This housing turns a telescope's light upward into the eyepiece. It holds a roof prism and keeps other light out.

Origin: prism centre; x toward the telescope, z toward the eyepiece.
- Prism: 30 mm wide in y, entry face at x 17.5, exit face at z 17.5. Keep 20 mm clear on both.
- Telescope side: a barrel with an M30 x 0.75 spigot, 5 mm long, its shoulder at x 23.
- Eyepiece: 31.75 mm barrel, 25 mm long, shoulder at z 52; socket bore 31.8 to 31.9 mm. An M3 hand screw clamps it from the -y side at z 48.
- A flat cover closes the side at y 19. Its ribs push the prism's roof. Its two 2.2 mm tapping screws are at x -20.6, z 18.4 and x 17.4, z -19.6.

The eyepiece may load it with 3 N. Outdoors, -10 to 40 °C; 30,000 a year.

Black ASA, moulded on its side, gives the prism's room an open face toward the cover; two slides form the socket and the nose.

A moulded wall is not flat enough to place glass, so the prism rests on three narrow lands, 0.4 mm proud at the closed side and up to 0.65 mm toward the cover, as the wall has draft, two on its exit face and one on its entry face, all outside the 20 mm beam. Two ribs on the closed side bear on the roof, and with the cover's ribs they wedge the prism against the lands.

Draft would make the socket loose at its mouth. It is therefore moulded undersize and reamed to 31.9 mm over 27.5 mm, longer than the barrel. The nose thread is tapped in the same jig.

The socket's wall is about 1.5 mm, too thin for a clamp screw, so a thicker rim 38.8 mm across and a small boss carry a brass M3 insert 5 mm long. The slanting back wall follows the prism and is 2.7 mm thick.

The part in FreeCAD (millimetres):

```python
"""Diagonal housing."""

from math import radians, sin, tan
import FreeCAD as App
import Part
from FreeCAD import Vector

DRAFT = 1
SOCKET_BORE = 31.9
BARREL_THREAD = (30, 0.75)
NOSE_X, DIAGONAL_W, SOCKET_TOP, SOCKET_SCREW_Z = 23, 38, 52, 48
SOCKET_FLOOR, SOCKET_DRILL, SOCKET_DEPTH, SOCKET_BOSS = 21, 31.5, 28, 22
PRISM, PRISM_W, DIAGONAL_SCREWS = 17.5, 30, ((-20.6, 18.4), (17.4, -19.6))
X, Y, Z = Vector(1, 0, 0), Vector(0, 1, 0), Vector(0, 0, 1)


def boss(at, way, d, length, draft=0):
    """A round boss or core pin that narrows along its way."""
    if draft:
        tip = d / 2 - length * tan(radians(draft))
        return Part.makeCone(d / 2, tip, length, Vector(*at), way)
    return Part.makeCylinder(d / 2, length, Vector(*at), way)


def outline(points, y, fillets=None, inset=0):
    """A closed wire through (x, z) points at y; fillets maps a corner's index to its radius."""
    fillets = fillets or {}
    corners = [Vector(x, y, z) for x, z in points]
    count = len(corners)
    starts, ends, arcs = [], [], []
    for i, corner in enumerate(corners):
        back = (corners[i - 1] - corner).normalize()
        ahead = (corners[(i + 1) % count] - corner).normalize()
        inward = (back + ahead).normalize()
        angle = back.getAngle(ahead) / 2
        corner = corner + inward * (inset / sin(angle))
        radius = fillets[i] - inset if i in fillets else 0
        start = corner + back * (radius / tan(angle))
        end = corner + ahead * (radius / tan(angle))
        arc = None
        if radius:
            middle = corner + inward * (radius / sin(angle) - radius)
            arc = Part.Arc(start, middle, end).toShape()
        starts.append(start)
        ends.append(end)
        arcs.append(arc)

    edges = []
    for i in range(count):
        if arcs[i]:
            edges.append(arcs[i])
        edges.append(Part.LineSegment(ends[i], starts[(i + 1) % count]).toShape())
    return Part.Wire(edges)


def drafted(points, y, length, fillets=None, draft=0.5):
    """A convex outline at y, run along Y by a signed length, that narrows on its way."""
    inset = abs(length) * tan(radians(draft))
    base = outline(points, y, fillets)
    tip = outline(points, y + length, fillets, inset)
    return Part.makeLoft([base, tip], True, True)


def rectangle(u0, u1, v0, v1):
    return [(u0, v0), (u1, v0), (u1, v1), (u0, v1)]


DIAGONAL_SHAPE = [(20, 21), (-26.8, 21), (17.4, -23.2), (20, -23.2)]


def roof_cradle():
    """Two ribs that bear a roof face of the prism outside the beam, and wedge it against the lands; they run in from the diagonal's side."""
    half = DIAGONAL_W / 2
    ribs = [
        drafted(rectangle(11 - 4.5, 11 + 4.5, z - 0.7, z + 0.7), -half, 8)
        for z in (-6, 6)
    ]
    slope = Part.Face(Part.makePolygon([
        Vector(half - 9, 9 - half, -10),
        Vector(half, -half, -10),
        Vector(half, 9 - half, -10),
        Vector(half - 9, 9 - half, -10),
    ])).extrude(Z * 20)
    # X turns to the direction (1, 0, 1)
    return ribs[0].fuse(ribs[1]).cut(slope).rotated(Vector(0, 0, 0), Y, -45)


def prism_room():
    """The prism's room, less three lands for its entry and exit faces."""
    half, face = DIAGONAL_W / 2, PRISM + 0.7
    depth = half + PRISM_W / 2
    room = drafted(
        [(face, face), (-18, face), (-18, 16), (15.4, -17.4), (face, -17.4)],
        half,
        -depth,
    )
    for (u0, u1, v0, v1), length in (
        ((-12.8, -11.6, 17, 19), 18),
        ((12.5, 13.8, 17, 19), 28),
        ((17, 19, 15.3, 16.6), 28),
    ):
        land = drafted(rectangle(u0, u1, v0, v1), -PRISM_W / 2, length)
        room = room.cut(land)
    prism = outline([(PRISM, PRISM), (-14, PRISM), (PRISM, -14)], half)
    return room.fuse(Part.Face(prism).extrude(Y * -depth)).removeSplitter()


def make_diagonal_housing(moulded=False):
    half, reamed = DIAGONAL_W / 2, SOCKET_TOP - SOCKET_DEPTH

    housing = drafted(DIAGONAL_SHAPE, 0, -half, {0: 1, 1: 0.6})
    housing = housing.fuse(housing.mirror(Vector(0, 0, 0), Y))

    socket = outline(
        [
            (0, 20),
            (17.4, 20),
            (17.4, SOCKET_TOP - 8),
            (19.4, SOCKET_TOP - 7.5),
            (19.4, SOCKET_TOP - 0.2),
            (17, SOCKET_TOP),
            (0, SOCKET_TOP),
        ],
        0,
        {4: 0.6},
    )
    housing = (
        housing
        .fuse(Part.Face(socket).revolve(Vector(0, 0, 0), Z, 360))
        .fuse(boss((0, -17, SOCKET_SCREW_Z), -Y, 7.4, SOCKET_BOSS - 17, DRAFT))
        .fuse(boss((19, 0, 0), X, 34, NOSE_X - 19))
        .removeSplitter()
        .cut(prism_room())
        .fuse(roof_cradle())
        .removeSplitter()
        .cut(boss((0, 0, SOCKET_TOP), -Z, SOCKET_DRILL, SOCKET_TOP - SOCKET_FLOOR, 0.5))
        .cut(boss((0, 0, SOCKET_FLOOR), -Z, 22, 4))
        .cut(boss((NOSE_X, 0, 0), -X, BARREL_THREAD[0] - moulded * 1.4, 7))
        .cut(boss((0, -SOCKET_BOSS, SOCKET_SCREW_Z), Y, 4.04, 5, 0.6))
        .cut(boss((0, 0, SOCKET_SCREW_Z), -Y, 3.2, SOCKET_BOSS))
    )
    for x, z in DIAGONAL_SCREWS:
        housing = housing.cut(boss((x, half, z), -Y, 1.8, 6, 0.6))
    if not moulded:
        housing = housing.cut(boss((0, 0, reamed), Z, SOCKET_DRILL, SOCKET_DEPTH))
        housing = housing.cut(boss((0, 0, reamed + 0.5), Z, SOCKET_BORE, SOCKET_DEPTH))
    return housing.removeSplitter()


result = make_diagonal_housing()
Part.show(result)
```
